- Job: carries a drone's liquid hydrogen tank on top of the round hull and closes the hull's hatch.
- Datum: centre of the hull's rim plane, y toward the tail, z up.
- Hull: rim 338 mm in diameter, with a lip 324 mm in outside diameter and 5 mm high. M3 threads point up at (±140, ±67), z = 7. Two more face the nose at x = ±8, y = −153, z = 10, in a lug 28 mm wide that rises to z = 15. Below the rim the hull widens, to 347 mm in diameter at z = −6; a tongue at the saddle's nose laps over it there. The hull's holes scatter by a few tenths.
- Tank: cylinder of 157 mm diameter along y, axis at z = 104, on rubber pads 3 mm thick and 25 mm wide at y = ±70.
- Two straps, 25 × 2 mm, hold the tank at the same stations, each pulled to about 200 N.
- Load: 2.7 kg at 2.5 g, 66 N.
- Outdoors, light rain. 25 a year.

The piece has to turn a round rim into two narrow cradles and let the straps pull against it. That is a curved shell with slots and inner ribs, so at 25 a year I sinter it in PA12 and paint it; a mould would need slides.

The shell is 1.6 mm thick, and up to 2.3 mm where it slopes; its top edges on either side of the trough are solid, up to 15 mm wide. A trough of 130 mm radius runs along the top, its floor 6.5 mm below the tank, so the tank touches only the two padded cradles. These are cut to 81.5 mm radius: the tank's 78.5 plus the pad.

Each strap drops through a 4.5 × 27 mm slot on either side and passes under the trough. The strap's pull then stays within the saddle and does not load the hull screws. Ribs 2.4 mm thick and 10 mm deep stand on both sides of each strap to stiffen the thin floor.

At the slots that is not enough. There the strap pulls on the floor's free edge, which spans 28.6 mm between the ribs, and 170 of its 200 N act square to the floor: 170 × 28.6 / 8 = 608 N·mm. If a strip 15 mm wide shares this, its section modulus at 1.6 mm is 6.4 mm³ and it bears 95 MPa, twice the 48 MPa at which sintered PA12 breaks. Before the saddle is made, the floor between each pair of ribs must be 5 mm thick from slot to slot, built up from below; the edge then bears 10 MPa.

The slots also let rain into the hull, onto its electronics: each is 2.5 mm wider than its strap is thick, and water runs down the strap. Once the straps are tight, every slot must be closed with silicone sealant, worked into the strap's fabric.

The seat clears the hull's lip by 1 mm. The four shoulder holes are slots of 6 × 4.2 mm, which take up the scatter of both pieces. The two nose holes do not: they are round, 3.4 mm, and leave an M3 screw only 0.2 mm each way. They must be 4 mm, which leaves 0.5 mm.

The model, in build123d, still has the floor between the ribs at 1.6 mm and the nose holes at 3.4 mm:

```python
"""Saddle. The hull's rim plane, z = 0 in the brief, is z = 443 here; x and y are the same."""

import math
from build123d import *

UP = (Align.CENTER, Align.CENTER, Align.MIN)
CUT = Mode.SUBTRACT
SIDES = (-1, 1)
CLEAR = {2.2: 2.5, 2.5: 2.9, 2.9: 3.2, 3: 3.4, 4: 4.5}


def sin(a):
    return math.sin(math.radians(a))


def cos(a):
    return math.cos(math.radians(a))


def polar(r, a):
    return r * cos(a), r * sin(a)


def corners(x, y):
    return [(i * x, j * y) for i in SIDES for j in SIDES]


def facing(point, way):
    """A place whose z axis points along way."""
    return Plane(origin=point, z_dir=way).location


RIM_Z = 443
WAIST_R = 187
RIM_R = 169
LIP_R = 162
LIP_H = 5
LIP_PLAY = 1
LATCH_X, LATCH_Y, LATCH_Z = 8, 153, 453  # two screws draw the saddle's nose against a lug
SHOULDER_SCREWS, SHOULDER_Z = corners(140, 67), 450  # four more hold its shoulders down
SHOULDER_SLOT, SHOULDER_FLOOR = (6, 4.2), 3  # slots take up the sintered pieces' scatter
SADDLE_ROWS = [(RIM_Z, RIM_R, RIM_R, 2), (452, 165, 165, 2), (459, 157, 161, 2), (463, 146, 158, 2.1), (467, 135, 155, 2.25),
               (474, 126, 149, 2.5), (483, 120, 140, 2.8), (494, 115, 127, 3.1), (506, 109, 108, 3.3), (517, 103, 84, 3.3)]
SADDLE_WALL, TROUGH_Z, TROUGH_R, TROUGH_X = 1.6, 462, 130, 95
TONGUE_W, TONGUE_H = 38, 6
STRAP_Y = 70
STRAP_W = 25
STRAP_X = 90
PAD_T = 3
STRAP_RIB_T = 2.4
STRAP_RIB_H = 10
TANK_Z = 547
JACKET_D = 157


def outline(points, plane=Plane.XY, radius=0):
    with BuildSketch(plane) as sketch:
        with BuildLine():
            Polyline(*points, close=True)
        make_face()
        if radius:
            fillet(sketch.vertices(), radius)
    return sketch.sketch


LATCHES = [facing((s * LATCH_X, -LATCH_Y, LATCH_Z), (0, -1, 0)) for s in SIDES]
SHOULDER_SEATS = [Pos(x, y, SHOULDER_Z) for x, y in SHOULDER_SCREWS]


def even(rows, count=22):
    """Rows at even steps, on curves through the given ones that never overshoot them."""
    steps = [math.hypot(b[0] - a[0], b[1] - a[1]) for a, b in zip(rows, rows[1:])]
    rates = [[(v - u) / h for u, v in zip(a, b)] for a, b, h in zip(rows, rows[1:], steps)]
    slopes = [rates[0], *([2 * p * q / (p + q) if p * q > 0 else 0 for p, q in zip(a, b)] for a, b in zip(rates, rates[1:])), rates[-1]]
    out = []
    for i in range(count):
        s, k = i * sum(steps) / (count - 1), 0
        while k < len(steps) - 1 and s > steps[k]:
            s, k = s - steps[k], k + 1
        t, h = s / steps[k], steps[k]
        out.append([(1 + 2 * t) * (1 - t) ** 2 * a + t * (1 - t) ** 2 * h * p + t * t * (3 - 2 * t) * b + t * t * (t - 1) * h * q
                    for a, b, p, q in zip(rows[k], rows[k + 1], slopes[k], slopes[k + 1])])
    return out


def saddle_row(z, half_x, half_y, fullness):
    points = [[math.copysign(abs(v) ** (2 / fullness), v) for v in polar(1, a)] for a in range(0, 360, 15)]
    with BuildSketch(Plane.XY.offset(z)) as sketch:
        with BuildLine():
            Spline(*[(half_x * x, half_y * y) for x, y in points], periodic=True)
        make_face()
    return sketch.sketch


def trough_section(grow):
    with BuildSketch(Plane.XZ) as sketch:
        with Locations((0, TROUGH_Z + TROUGH_R)):
            Circle(TROUGH_R + grow)
            Rectangle(2 * (TROUGH_X + grow), 4 * TROUGH_R, mode=Mode.INTERSECT)
    return sketch.sketch


with BuildPart() as room:
    loft([saddle_row(z - SADDLE_WALL, x - SADDLE_WALL, y - SADDLE_WALL, n) for z, x, y, n in even(SADDLE_ROWS[:-1])])
    extrude(trough_section(SADDLE_WALL), RIM_R + 10, both=True, mode=CUT)
    # ribs under the trough take the straps' pull
    for y in [s * STRAP_Y + side * (STRAP_W / 2 + 3) for s in SIDES for side in SIDES]:
        extrude(Pos(0, y) * trough_section(SADDLE_WALL + STRAP_RIB_H), STRAP_RIB_T / 2, both=True, mode=CUT)
    # seat on the hull's rim, and bosses for its screws
    revolve(outline([(LIP_R + LIP_PLAY, RIM_Z - 5), (RIM_R + 5, RIM_Z - 5), (RIM_R + 5, RIM_Z + LIP_H + 1), (LIP_R + LIP_PLAY, RIM_Z + LIP_H + 1)], Plane.XZ), Axis.Z, mode=CUT)
    with Locations((0, -LATCH_Y - 10, RIM_Z + LIP_H + 0.5)):
        Box(2 * LATCH_X + 12, 20, 20, align=UP, mode=CUT)
    with Locations(*SHOULDER_SEATS):
        Cylinder(7, 20, align=UP, mode=CUT)
with BuildPart() as tongue:
    revolve(outline([(RIM_R - 3, RIM_Z + 2), (RIM_R - 3, RIM_Z), (RIM_R + 0.4, RIM_Z), (RIM_R + 5.2, RIM_Z - TONGUE_H), (RIM_R + 7.2, RIM_Z - TONGUE_H + 1), (RIM_R + 1, RIM_Z + 2)], Plane.XZ), Axis.Z)
    sides = [(-TONGUE_W / 2 + 5, RIM_Z - TONGUE_H - 1), (TONGUE_W / 2 - 5, RIM_Z - TONGUE_H - 1), (TONGUE_W / 2, RIM_Z + 3), (-TONGUE_W / 2, RIM_Z + 3)]
    extrude(outline(sides, Plane.XZ), WAIST_R, dir=(0, -1, 0), mode=Mode.INTERSECT)
with BuildPart() as saddle:
    loft([saddle_row(*row) for row in even(SADDLE_ROWS)])
    extrude(trough_section(0), RIM_R + 10, both=True, mode=CUT)
    add(room.part, mode=CUT)
    add(tongue.part)
    # two cradles that carry the tank
    with BuildSketch(*[Plane.XZ.offset(s * STRAP_Y) for s in SIDES]):
        with Locations((0, TROUGH_Z + TROUGH_R)):
            Circle(TROUGH_R + 1)
        with Locations((0, TROUGH_Z)):
            Rectangle(104, 52, mode=Mode.INTERSECT)
        with Locations((0, TANK_Z)):
            Circle(JACKET_D / 2 + PAD_T, mode=CUT)
    extrude(amount=STRAP_W / 2, both=True)
    with Locations(*[(x, y, 498) for x, y in corners(STRAP_X + 2.25, STRAP_Y)]):
        Box(4.5, STRAP_W + 2, 18, mode=CUT)
    with Locations(*LATCHES):
        Cylinder(CLEAR[3] / 2, 20, align=UP, mode=CUT)
        with Locations((0, 0, 4)):
            Cylinder(3.4, 20, align=UP, mode=CUT)
    with BuildSketch(*SHOULDER_SEATS):
        SlotOverall(*SHOULDER_SLOT, 90)
    extrude(amount=SHOULDER_FLOOR, mode=CUT)
    with Locations(*SHOULDER_SEATS), Locations((0, 0, SHOULDER_FLOOR)):
        Cylinder(5, 20, align=UP, mode=CUT)

result = saddle.part
```
